Under each rotor of a spray drone the motor's foot and its wiring need a cover, and this is the half on the right of the arm, looking outward. From the point where the motor's axis meets that of the 55 mm arm tube, the motor's 140 mm flange lies 73 to 77 mm up, a speed controller ends 52 mm inboard, where it reaches 45 mm up, and the motor's mount offers M4 threads at 12 mm outboard, 51 up and 54 aside, and at 28 outboard, 28 down and 30 aside. On two of the four arms, three plugged 6.5 mm leads, 16 mm apart in height, come in 41.5 mm beside the tube's axis; the motor draws about 10 L/s of air through both halves, rain must run out, and 8,000 a year face spray, sun and knocks.

The cover keeps spray and knocks off the wiring, yet must let half of 10 L/s in. Glass-filled nylon takes the knocks and the motor's warmth, and is moulded with a 2.5 mm wall.

The shell is split on the upright plane through the arm. Its notch for the leads and its half-round for the tube are open to that plane, so it goes on sideways after the plugs are joined. Inboard it stops about 46 mm from the motor's axis, clear of the controller, and only its upper part reaches further in. It rises to 79 mm, round the motor's flange.

Twelve 11.5 mm holes in the floor give 1,250 mm². At 5 L/s the air enters at 4 m/s, and water drains the same way. They are drilled after moulding. The two screws sit in sunk bosses on the mount's threads.

CAD program (FreeCAD, mm):

```python
"""Right pod shell."""

import math
import FreeCAD as App
import Part
from FreeCAD import Vector

SIDES = (1, -1)
DRAFT = 1
TUBE_D = 55
MOUNT_TOP = 56
MOUNT_HALF = 54
MOUNT_PAD = 10
SHELL_WALL, SHELL_BOTTOM, SHELL_TOP, SHELL_STEP = 2.5, -52, 79, (-46, 50)
SHELL_ROWS = [(z, -75, out, -half, half, n, 0) for z, out, half, n in
              [(-56, 62, 44, 3), (-30, 83, 57, 2.9), (0, 94, 66, 2.7), (24, 96, 70, 2.5), (48, 87, 74, 2.3), (64, 79, 75.5, 2.1), (SHELL_TOP, 75, 75, 2)]]
SHELL_FACETS = [(38, -56), (65, 10), (66, 35), (74, 41), (78, 64), (78, 90)]
SHELL_SCREWS = [(12, MOUNT_TOP - MOUNT_PAD / 2, MOUNT_HALF), (28, -28, 30)]  # x, z, and the y of the seat
PHASES = (16, 0, -16)
PHASE_Z = 14


def tan(angle):
    return math.tan(math.radians(angle))


def figure(points):
    """A wire in XY through corners (x, y); (x, y, r) rounds one."""
    ends = []
    for before, corner, after in zip(points[-1:] + points[:-1], points, points[1:] + points[:1]):
        p, r = Vector(*corner[:2]), corner[2] if len(corner) > 2 else 0
        a, b = (Vector(*before[:2]) - p).normalize(), (Vector(*after[:2]) - p).normalize()
        half = a.getAngle(b) / 2
        ends.append((p + a * (r / math.tan(half)), p + (a + b).normalize() * (r / math.sin(half) - r), p + b * (r / math.tan(half))) if r else (p,))
    edges = []
    for this, following in zip(ends, ends[1:] + ends[:1]):
        if len(this) > 1:
            edges.append(Part.Arc(*this).toShape())
        if (this[-1] - following[0]).Length > 1e-6:
            edges.append(Part.makeLine(this[-1], following[0]))
    return Part.Wire(edges)


def inset(points, d):
    """The same outline, moved inward by d."""
    turn = math.copysign(1, sum(a[0] * b[1] - b[0] * a[1] for a, b in zip(points, points[1:] + points[:1])))
    out = []
    for before, corner, after in zip(points[-1:] + points[:-1], points, points[1:] + points[:1]):
        p = Vector(*corner[:2])
        a, b = (p - Vector(*before[:2])).normalize(), (Vector(*after[:2]) - p).normalize()
        q = p + Vector(-a.y - b.y, a.x + b.x, 0) * (turn * d / (1 + a.dot(b)))
        out.append((q.x, q.y, *(max(r - math.copysign(1, turn * a.cross(b).z) * d, 0.4) for r in corner[2:])))
    return out


def oblong(x0, x1, y0, y1, *r):
    return [(x0, y0, *r), (x1, y0, *r), (x1, y1, *r), (x0, y1, *r)]


def prism(points, z0, z1):
    return Part.Face(figure(points).translated(Vector(0, 0, z0))).extrude(Vector(0, 0, z1 - z0))


def stack(*levels):
    """A solid through outlines at heights: (z, corners)."""
    return Part.makeLoft([figure(points).translated(Vector(0, 0, z)) for z, points in levels], True, True)


def drafted(points, z0, z1, angle=DRAFT):
    """The outline at z0, drawn in by the draft on its way to z1."""
    return stack((z0, points), (z1, inset(points, abs(z1 - z0) * tan(angle))))


def rod(a, b, d, end_d=None):
    a, b = Vector(*a), Vector(*b)
    along = b - a
    if end_d in (None, d):
        return Part.makeCylinder(d / 2, along.Length, a, along)
    return Part.makeCone(d / 2, end_d / 2, along.Length, a, along)


def spline(points, start, end):
    """A cubic spline through points at parameters 0, 1, 2..., with the derivatives at its ends."""
    last = len(points) - 1
    poles = [points[0] + start * (1 / 3), *points[1:-1], points[-1] - end * (1 / 3)]
    # the poles that bring the curve through the points, by repeated correction
    for _ in range(50):
        for i in range(1, last):
            a, b = 1 / 4 if i == 1 else 1 / 6, 1 / 4 if i == last - 1 else 1 / 6
            poles[i] = (points[i] - poles[i - 1] * a - poles[i + 1] * b) * (1 / (1 - a - b))
    curve = Part.BSplineCurve()
    curve.buildFromPolesMultsKnots([points[0], *poles, points[-1]], [4] + [1] * (last - 1) + [4], [float(i) for i in range(last + 1)], False, 3)
    return curve.toShape()


def section(x, y0, y1, high, n, mid, slope):
    """Half an oval across X, y0 to y1 wide at z = mid and reaching to z = high. n: 2 an ellipse, 5 nearly square. Its flanks lean in by slope."""
    y, half, rise, count = (y0 + y1) / 2, (y1 - y0) / 2, high - mid, 20
    turns = [k * math.pi / 400 for k in range(401)]
    heights = [abs(math.sin(t)) ** (2 / n) if 0 < k < 400 else 0 for k, t in enumerate(turns)]
    fine = [Vector(x, y + (half - slope * rise * r) * math.copysign(abs(math.cos(t)) ** (2 / n), math.cos(t)), mid + rise * r) for t, r in zip(turns, heights)]
    run = [0]
    for a, b in zip(fine, fine[1:]):
        run.append(run[-1] + (b - a).Length)
    points = [fine[0]]
    for k in range(1, count):
        s = run[-1] * k / count
        i = sum(u <= s for u in run) - 1
        points.append(fine[i] + (fine[i + 1] - fine[i]) * ((s - run[i]) / (run[i + 1] - run[i])))
    points.append(fine[-1])
    ways = [Vector(0, -slope, k).normalize() * (run[-1] / count) for k in SIDES]
    return Part.Wire([spline(points, *ways), Part.makeLine(fine[-1], fine[0])])


def even(rows, count):
    """Rows at even steps of x, on curves that pass through the given ones and never overshoot them."""
    steps = [b[0] - a[0] for a, b in zip(rows, rows[1:])]
    rates = [[(v - u) / h for u, v in zip(a, b)] for a, b, h in zip(rows, rows[1:], steps)]
    slopes = [rates[0], *([2 * p * q / (p + q) if p * q > 0 else 0 for p, q in zip(a, b)] for a, b in zip(rates, rates[1:])), rates[-1]]
    out = []
    for i in range(count):
        x = rows[0][0] + i * sum(steps) / (count - 1)
        k = min(sum(r[0] <= x for r in rows), len(steps)) - 1
        t, h = (x - rows[k][0]) / steps[k], steps[k]
        out.append([(1 + 2 * t) * (1 - t) ** 2 * a + t * (1 - t) ** 2 * h * p + t * t * (3 - 2 * t) * b + t * t * (t - 1) * h * q for a, b, p, q in zip(rows[k], rows[k + 1], slopes[k], slopes[k + 1])])
    return out


def half_body(rows, wall, at):
    """A smooth half solid along X through rows (x, y0, y1, z0, z1, n, mid). With a wall: the room in it, which runs past its ends and its parting."""
    rows, wires = even(rows, 14), []
    for k, r in enumerate(rows):
        a, b = rows[max(k - 1, 0)], rows[min(k + 1, len(rows) - 1)]
        y0, y1, high = (r[i] + sign * wall * math.hypot(1, (b[i] - a[i]) / (b[0] - a[0])) for i, sign in ((1, 1), (2, -1), (4, -1)))
        wires.append(section(r[0] + bool(wall) * (k / 13 - 0.5), y0, y1, high, r[5], r[6] - bool(wall), tan(1.5)))
    return Part.makeLoft(wires, True, False, False, 8).transformed(at.toMatrix())


FRONT = App.Placement(Vector(0, 0, 0), App.Rotation(Vector(1, 0, 0), 90))  # sketches in XZ; their z runs to -Y, the right of the arm
SIDE = App.Placement(Vector(0, 0, 0), App.Rotation(Vector(1, 1, 1), 120))  # sketches in YZ; their z runs to X
SHELL_PLANE = App.Placement(Vector(0, 0, 0), App.Rotation(Vector(1, 1, 1), -120))  # x runs to Z, y to X and z to Y
SHELL_HOLES = [(x, y, SHELL_BOTTOM - 1) for x in range(-34, 42, 15) for y in (10, 27)]  # cooling air in, rain out


def shell_notch():
    """Open to the parting, so that the shell goes on over the plugged phase leads."""
    deep, half = TUBE_D / 2 + PHASE_Z + 5, PHASES[0] + 5
    notch = prism([(-5, -half - 1), (deep, -half, 4), (deep, half, 4), (-5, half + 1)], SHELL_STEP[0] - 3, SHELL_STEP[0] + 6)
    return notch.transformed(SIDE.toMatrix())


def shell_skin(wall):
    x, z = SHELL_STEP
    facets = [(-10, SHELL_BOTTOM - 0.2), (SHELL_FACETS[0][0] + 1.7, SHELL_BOTTOM + 0.8, 6), *SHELL_FACETS[1:], (-10, 90)]
    skin = half_body(SHELL_ROWS, wall, SHELL_PLANE)
    skin = skin.common(prism(inset(facets, wall), -120, 120).transformed(SIDE.toMatrix()))
    step = drafted(inset(oblong(-150, x + 1.5, -120, z + 1.5, 3), -wall), -85, 5)
    return skin.cut(step.transformed(FRONT.toMatrix()))


def shell_moulding():
    shell = shell_skin(0).cut(shell_skin(SHELL_WALL))
    middle = shell_skin(SHELL_WALL / 2)
    for x, z, seat in SHELL_SCREWS:
        shell = shell.fuse(rod((x, seat, z), (x, 80, z), 12.6, 14).common(middle)).removeSplitter()
        shell = shell.cut(rod((x, seat + 3, z), (x, 80, z), 8.2, 9.4))
        shell = shell.cut(rod((x, seat, z), (x, seat + 3, z), 4.5))
    shell = shell.cut(rod((SHELL_STEP[0] - 3, 0, 0), (SHELL_STEP[0] + 6, 0, 0), TUBE_D + 1))
    return shell.cut(shell_notch())


def make_left_pod_shell():
    shell = shell_moulding()
    for x, y, z in SHELL_HOLES:
        shell = shell.cut(rod((x, y, z), (x, y, z + 9), 11.5))
    return shell


def make_right_pod_shell():
    return make_left_pod_shell().mirror(Vector(0, 0, 0), Vector(0, 1, 0))


result = make_right_pod_shell()
Part.show(result)
```
